- Front end of a plate heat exchanger that the owner pulls out of its cabinet to clean.
- Datum: centre of the face.
- Casing: 1 mm aluminium strips round a body 466 wide and 240 mm high, with 45-degree corners that leave flats of 20 mm at the sides and 246 mm at top and bottom. The end fits inside the strips and is glued to them.
- Behind it: a glued stack of aluminium plates.
- In front: the door's foam presses on a rim 10 mm wide; inside the rim there is 7 mm to the door.
- A webbing loop, 110 mm long with its eyelet 10 mm from the upper end, hangs flat on an M4 stud.
- Pull: allow 150 N, for 8 kg of core and the drag of its seals.
- Condensate; 3,000 a year.

Wet aluminium plates and strips touch this end, so I make it of aluminium too (3003-H14), which avoids a corrosion couple. A flat sheet 1 mm thick, laser cut, gives the foam an even rim to press on and leaves the 7 mm in front free for the loop.

The outline is the casing's, drawn in by 1 mm all round: 464 × 238 mm. It drops inside the strips and is glued along them. The four flats give about 528 mm of glued edge, so a 150 N pull means 150 / 528 = 0.28 MPa on an edge 1 mm deep, before counting the glue on the plates behind.

The only hole is 4 mm, for a self-clinching stud, on the centre line and 50 mm up. From there the loop hangs to 50 mm below the middle, well inside the rim.

The model, in CadQuery:

```python
"""Core front."""

import cadquery as cq
from math import sqrt

T = 1
CORE_WIDE = 466
CORE_HIGH = 240
CORE_TIP = 20
SLANT = (CORE_HIGH - CORE_TIP) / 2
STRAP_AT = (0, 50)  # on the core's front


def core_outline(inset):
    x, y, cut = CORE_WIDE / 2 - inset, CORE_HIGH / 2 - inset, SLANT - inset * (2 - sqrt(2))
    quarter = [(x, y - cut), (x - cut, y)]
    half = quarter + [(-u, v) for u, v in quarter[::-1]]
    return half + [(-u, -v) for u, v in half]


def make_core_end():
    return cq.Workplane("XY").polyline(core_outline(T)).close().extrude(T)


blank = make_core_end()
result = (
    blank.faces(">Z")
    .workplane(origin=(0, 0, 0))
    .pushPoints([STRAP_AT])
    .hole(4)
)
```
